- Two openings, above and below, give access to the cable coils inside a welding robot's upper arm. Each needs a cover.
- Datum: centre of the opening, on the arm's milled flat.
- Opening: 236 mm along the arm, 38 mm across, corners 12 mm.
- Flat round it: at least 290 × 72 mm.
- Threads in the arm: six M4, at -105, 0 and 105 mm along and ±26 mm across.
- The arm turns and swings quickly, close to the arc: hot spatter, grinding dust, up to 45 °C. No other load.
- Fitters open it with hand tools.
- 3,000 a year.

Spatter rules out a thin plastic cover, and there is no load to carry. A flat blank of 2 mm DC01, laser-cut and powder coated, does the job for both openings.

At 270 × 64 mm it laps the opening by 17 mm at the ends and 13 mm at the sides, and stays inside the flat by 4 mm or more. The screw line falls in the middle of the side lap, 6 mm from the edge, so the screws press the sheet straight onto metal.

Screws every 105 mm hold the long edges down without a bent rim. The six 4.5 mm holes are symmetrical, so the lid fits either way round. The 6 mm corner radii leave no sharp point on a moving arm.

The part in build123d (millimetres):

```python
"""Tube lid."""

from build123d import *

def facing(across, normal):
    return lambda x=0, y=0, z=0, turn=0: Location(Plane((x, y, z), across, normal)) * Rot(0, 0, turn)


up = facing((1, 0, 0), (0, 0, 1))


def grid(seat, xs, ys):
    return [seat * Pos(x, y) for x in xs for y in ys]


CLEAR = {3: 3.4, 4: 4.5, 5: 5.5, 6: 6.6, 8: 9, 10: 11, 12: 13.5, 16: 18}
COVER_SHEET = 2
TUBE_LID_HOLES = grid(up(), (-105, 0, 105), (-26, 26))


def rod(d, start, end, seat=Pos()):
    return seat * Solid.make_cylinder(d / 2, end - start, Plane.XY.offset(start))


def pierce(seats, d, start, end):
    """Plain holes through the sheet."""
    add([rod(d, start, end, s) for s in seats], mode=Mode.SUBTRACT)


with BuildPart() as lid:
    with BuildSketch():
        RectangleRounded(270, 64, 6)
    extrude(amount=COVER_SHEET)
    pierce(TUBE_LID_HOLES, CLEAR[4], -1, 4)

result = lid.part
```
